- Carries a robot's wrist from the output of its roll drive; it turns about its own axis.
- Datum: the drive's output face at z 0, z toward the wrist.
- Drive output: Ø165 boss, twelve M12 threads on a 130 circle, 10 mm pin at radius 65.
- Wrist casting: face at z 545, recess Ø236 × 5, twenty M10 threads on a 276 circle that open toward this part, 10 mm pin at radius 136. A straight driver, 22 across, must reach these screws.
- Mastering: with the roll drive at zero, a gauge with two 8 mm pins bridges a hole in the drive's housing, at z −65 and radius 134, and one in this part at z 14. Both holes point at the axis, on the side where both 10 mm pins lie.
- Loads at z 0: bending 4.0 kN m at rest and twice that at a stop; torque 4,050 N m at peak.
- Its mass loads three drives behind it.
- Cables run outside; indoors, dusty.
- 200 a year, one per robot.

Bending and torque together ask for a large round tube, and mass counts here, so it is aluminium. The wide flange at one end and the thick floor at the other come with the shape when it is sand cast round a single core, then turned at both ends.

The tube tapers from 252 to 236 mm outside with a 14 mm wall. At its smallest section 8 kN m gives 8,000 / 512 cm³ = 16 MPa.

The driver limits the outside. Its edge runs at 138 − 11 = 127 mm from the axis, and the tube's greatest radius is 126.

At the rear a floor 26 mm thick takes the M12 screws, with a faced seat for a steel ring under their heads and a 90 mm opening for the core. A recess 5 mm deep centres the floor on the drive. The front flange is 296 mm wide and 22 mm thick, with a 4 mm spigot for the wrist's recess.

The part in CadQuery (millimetres):

```python
"""Forearm."""

import math
import cadquery as cq

SLIP = 0.04  # off a pilot that is pushed in by hand
PILOT = 5  # depth of a centring recess
EDGE_BREAK = 1
CLEAR = {3: 3.4, 4: 4.5, 5: 5.5, 6: 6.6, 8: 9, 10: 11, 12: 13.5, 16: 17.5, 20: 22, 24: 26}
SMALL_PIN = (10, 10)
MARK_D, MARK_DEPTH = 8, 12  # mastering hole: at zero a two-pin gauge bridges it and one in the roll drive's housing
GEAR_CARRIER, GEAR_OUT_CIRCLE, GEAR_PIN = 165, 130, (65, 0)
ROLL_X = 360
ALLOY_WALL = 14
TUBE_END, TUBE_R0, TUBE_R1 = 905, 126, 118
JOINT_D, JOINT_T, JOINT_CIRCLE, JOINT_N, JOINT_PILOT = 296, 22, 276, 20, 236  # a straight driver 22 across passes along the tube
CLAMP_RING = (106, 154, 5)  # steel, under the heads of the M12 screws: bore, outside, thickness


def spun(points):
    """A closed outline of (radius, z) or (radius, z, corner radius), revolved about the Z axis."""
    outline = [p[:2] for p in points]
    half = cq.Sketch().polygon([*outline, outline[0]])
    for r, z, corner in [p for p in points if len(p) == 3]:
        half = half.reset().vertices(cq.selectors.NearestToPointSelector((r, z, 0))).fillet(corner)
    return cq.Workplane("XZ").placeSketch(half.reset()).revolve(360, (0, 0, 0), (0, 1, 0))


def blind_hole(d, depth):
    """A drilled hole down from the origin, with a conical bottom."""
    r, tip = d / 2, 140
    return spun([(0, -depth - r / math.tan(math.radians(tip / 2))), (r, -depth), (r, 0), (0, 0)])


TUBE_L, TUBE_FLOOR, TUBE_PORT = TUBE_END - ROLL_X, 26, 90
RING_SEAT = CLAMP_RING[1] + 3
COLLAR_D = 2 * TUBE_R1 + 14


def forearm_pattern():
    back = TUBE_L - JOINT_T
    return spun([(0, -PILOT - 3), (TUBE_R0, -PILOT - 3, 8), (TUBE_R0, 230, 400), (TUBE_R1, back - 30, 200), (TUBE_R1, back - 8, 4), (JOINT_D / 2, back - 2), (JOINT_D / 2, TUBE_L + 3), (100, TUBE_L + 10), (0, TUBE_L + 10)])


def forearm_core():
    r0, r1 = TUBE_R0 - ALLOY_WALL, TUBE_R1 - ALLOY_WALL
    return spun([(0, -62), (TUBE_PORT / 2, -60), (TUBE_PORT / 2, TUBE_FLOOR + 3), (r0, TUBE_FLOOR + 3, 14), (r0, 230, 400), (r1, TUBE_L - 52, 200), (r1, TUBE_L + 70), (0, TUBE_L + 74)])


def wrist_seat():
    """The cut behind the flange, down to the collar, with the collar's lower rim chamfered."""
    back, r = TUBE_L - JOINT_T, COLLAR_D / 2
    slope = math.atan2(6, JOINT_D / 2 - TUBE_R1)  # of the cone under the collar
    top = back - 8 + (r - TUBE_R1) * math.tan(slope) + EDGE_BREAK
    # the chamfer's line runs on to twice its length, clear of the cone
    dr, dz = 2 * EDGE_BREAK * math.cos(slope), 2 * EDGE_BREAK * (1 + math.sin(slope))
    return spun([(r, back), (r, top), (r - dr, top - dz), (r - dr, back - 9), (JOINT_D / 2 + 2, back - 9), (JOINT_D / 2 + 2, back)])


tube = forearm_pattern().cut(forearm_core())

# rear face
tube = tube.cut(cq.Workplane("XY", origin=(0, 0, -PILOT)).circle(JOINT_D / 2).extrude(-5))
# carrier pilot
pilot_r = GEAR_CARRIER / 2
tube = tube.cut(spun([(0, -PILOT), (pilot_r + 1, -PILOT), (pilot_r, 1 - PILOT), (pilot_r, 0), (0, 0)]))
# seat of the wrist screws
tube = tube.cut(wrist_seat())
# seat of the clamp ring
tube = tube.cut(cq.Workplane("XY", origin=(0, 0, TUBE_FLOOR)).circle(RING_SEAT / 2).extrude(5))

spigot = (JOINT_PILOT - SLIP) / 2
tube = tube.cut(spun([(0, TUBE_L + 4), (spigot - 1, TUBE_L + 4), (spigot, TUBE_L + 3), (spigot, TUBE_L), (JOINT_D, TUBE_L), (JOINT_D, TUBE_L + 14), (0, TUBE_L + 14)]))

# both rims of the flange
tube = (
    tube.edges("%CIRCLE")
    .filter(lambda e: abs(e.radius() - JOINT_D / 2) < 1e-3)
    .chamfer(EDGE_BREAK)
)

# carrier screws
tube = tube.cut(
    cq.Workplane("XY")
    .polarArray(GEAR_OUT_CIRCLE / 2, 15, 360, 12)
    .circle(CLEAR[12] / 2)
    .extrude(TUBE_FLOOR + 1)
)
# wrist screws
tube = tube.cut(
    cq.Workplane("XY", origin=(0, 0, TUBE_L))
    .polarArray(JOINT_CIRCLE / 2, 180 / JOINT_N, 360, JOINT_N)
    .circle(CLEAR[10] / 2)
    .extrude(-JOINT_T - 1)
)
# carrier pin, wrist pin
pin_hole = blind_hole(SMALL_PIN[0], SMALL_PIN[1] + 2)
tube = tube.cut(pin_hole.rotate((0, 0, 0), (1, 0, 0), 180).translate((*GEAR_PIN, 0)))
tube = tube.cut(pin_hole.translate(((JOINT_CIRCLE - 4) / 2, 0, TUBE_L)))
# mastering hole
tube = tube.cut(blind_hole(MARK_D, MARK_DEPTH).rotate((0, 0, 0), (0, 1, 0), 90).translate((TUBE_R0, 0, 14)))

result = tube
```
